Subject: the large gear of a servo's second stage, 20,000 a year.

It turns over a fixed tower 6.2 mm across, whose top is 6.3 mm above the gearbox floor. All heights are from that floor.

- Driven by an 11-tooth steel pinion: module 0.3, 20°, shift +0.4, centres 9 mm, teeth from 1.35 to 3.55.
- Drives its own steel pinion, which turns on a pin above the tower. That pinion's lower end, at 6.4, is a stub 2 mm long: ten teeth of module 0.4, 25°, shift +0.25, cut 0.015 mm thin and turned down to 4.6 mm across. Torque there is 0.31 N·m at stall.
- Another wheel turns below, with its top at 1.35. Beside it a pinion reaches to 5.6 mm from our axis, from 3.6 upward. A third wheel passes overhead at 10.

Keep it light. It runs in grease.

The teeth must lie low, beside the tower, while the torque leaves above it. That makes the wheel a hat: a toothed brim, a hollow crown over the tower, and a thick top that grips the pinion.

Centres of 9 mm at module 0.3 leave 49 teeth, shifted by −0.4 to suit the pinion. At stall they carry 0.31 / 0.00735 = 42 N. The brim is 1.5 mm thick and runs from 1.7 to 3.2, so it clears the wheel below by 0.35 mm and the neighbouring pinion by 0.4 mm.

The crown is 9.2 mm across outside and 6.8 mm inside, 0.3 mm clear of the tower all round. Its 2 mm top is broached to the stub's tooth form, 0.03 mm tight across the tips, so the torque passes by form as well as by grip.

It is turned, broached and hobbed from 7075, then hard-anodised against wear. The teeth are cut 0.06 mm thin to leave room for the coat and for backlash.

The part in CadQuery (millimetres):

```python
"""Second wheel. Hat-shaped: its hollow covers the fixed tower. z = 0 is the brim's underside, 1.7 above the gearbox floor."""

import math
import cadquery as cq

LEAD_IN = 0.3
PINION_THINNING, WHEEL_THINNING = 0.015, 0.06  # the wheels are hobbed thin for their hard coat, their press fits and the moulded centres


class Gear:
    def __init__(self, teeth, module, angle, shift, backlash):
        self.teeth = teeth
        self.module = module
        self.angle = angle
        self.shift = shift
        self.backlash = backlash


SECOND_WHEEL = Gear(49, 0.3, 20, -0.4, WHEEL_THINNING)
SECOND_PINION = Gear(10, 0.4, 25, 0.25, PINION_THINNING)


def pitch_r(gear):
    return gear.teeth * gear.module / 2


def tip_r(gear):
    return pitch_r(gear) + (1 + gear.shift) * gear.module


def root_r(gear):
    return tip_r(gear) - 2.25 * gear.module


BRIM_T = 1.5
CROWN_T = 2
STUB_D, STUB_PILOT, STUB_PRESS = 4.6, 3.8, 0.03
FLANK_PRESS, GEAR_EDGE = 0.005, 0.1
HAT_H, HAT_D, HAT_BORE = 6.7, 9.2, 6.8


def polar(r, angle):
    return r * math.cos(angle), r * math.sin(angle)


def base_r(gear):
    return pitch_r(gear) * math.cos(math.radians(gear.angle))


def half_tooth(gear, r):
    """Half the angle that an involute tooth takes up at radius r."""
    alpha, here = math.radians(gear.angle), math.acos(min(base_r(gear) / r, 1))
    thickness = gear.module * (math.pi / 2 + 2 * gear.shift * math.tan(alpha)) - gear.backlash
    return thickness / (2 * pitch_r(gear)) + math.tan(alpha) - alpha - math.tan(here) + here


def teeth(gear, height):
    """A toothed prism with a tooth on +x; the teeth run a little past the blank, which gives them their tips."""
    root, low, high = root_r(gear), base_r(gear), tip_r(gear) + 0.1 * gear.module
    radii = [low + (high - low) * f for f in (0, 0.08, 0.25, 0.5, 0.75, 1)]
    foot, pitch = half_tooth(gear, low), 2 * math.pi / gear.teeth
    outline = cq.Workplane("XY").moveTo(*polar(root, -foot))
    for k in range(gear.teeth):
        middle = k * pitch
        right, left = ([polar(r, middle + side * half_tooth(gear, r)) for r in radii] for side in (-1, 1))
        outline = (
            outline.lineTo(*right[0])
            .spline(right[1:], includeCurrent=True)
            .lineTo(*left[-1])
            .spline(left[-2::-1], includeCurrent=True)
            .lineTo(*polar(root, middle + foot))
            .threePointArc(polar(root, middle + pitch / 2), polar(root, middle + pitch - foot))
        )
    return outline.close().extrude(height)


def all_round(flank, count):
    """Corners of a toothed outline, from one flank's (radius, half angle) going outward."""
    one = [(r, -a) for r, a in flank] + flank[::-1]
    return [polar(r, a + 2 * math.pi * k / count) for k in range(count) for r, a in one]


def socket(gear, height):
    """The broached hole that grips a stub; its floors are round, like the stub's tips."""
    radii = [(STUB_PILOT + (STUB_D + GEAR_EDGE - STUB_PILOT) * k / 3) / 2 for k in range(4)]
    corners = all_round([(r, half_tooth(gear, r) - FLANK_PRESS / r) for r in radii], gear.teeth)
    floors = cq.Workplane("XY").circle((STUB_D - STUB_PRESS) / 2).extrude(height)
    return cq.Workplane("XY").polyline(corners).close().extrude(height).intersect(floors)


r, crown, bore, pilot, under = tip_r(SECOND_WHEEL), HAT_D / 2, HAT_BORE / 2, STUB_PILOT / 2, HAT_H - CROWN_T
blank = [(bore + LEAD_IN, 0), (r, 0), (r, BRIM_T), (crown, BRIM_T), (crown, HAT_H - LEAD_IN), (crown - LEAD_IN, HAT_H),
         (pilot, HAT_H), (pilot, under), (bore, under), (bore, LEAD_IN)]

# A turned blank, hobbed, and broached for a stub.
result = (
    cq.Workplane("XZ")
    .polyline(blank)
    .close()
    .revolve(360, (0, 0, 0), (0, 1, 0))
    .intersect(teeth(SECOND_WHEEL, HAT_H))
    .cut(socket(SECOND_PINION, HAT_H))
)
```
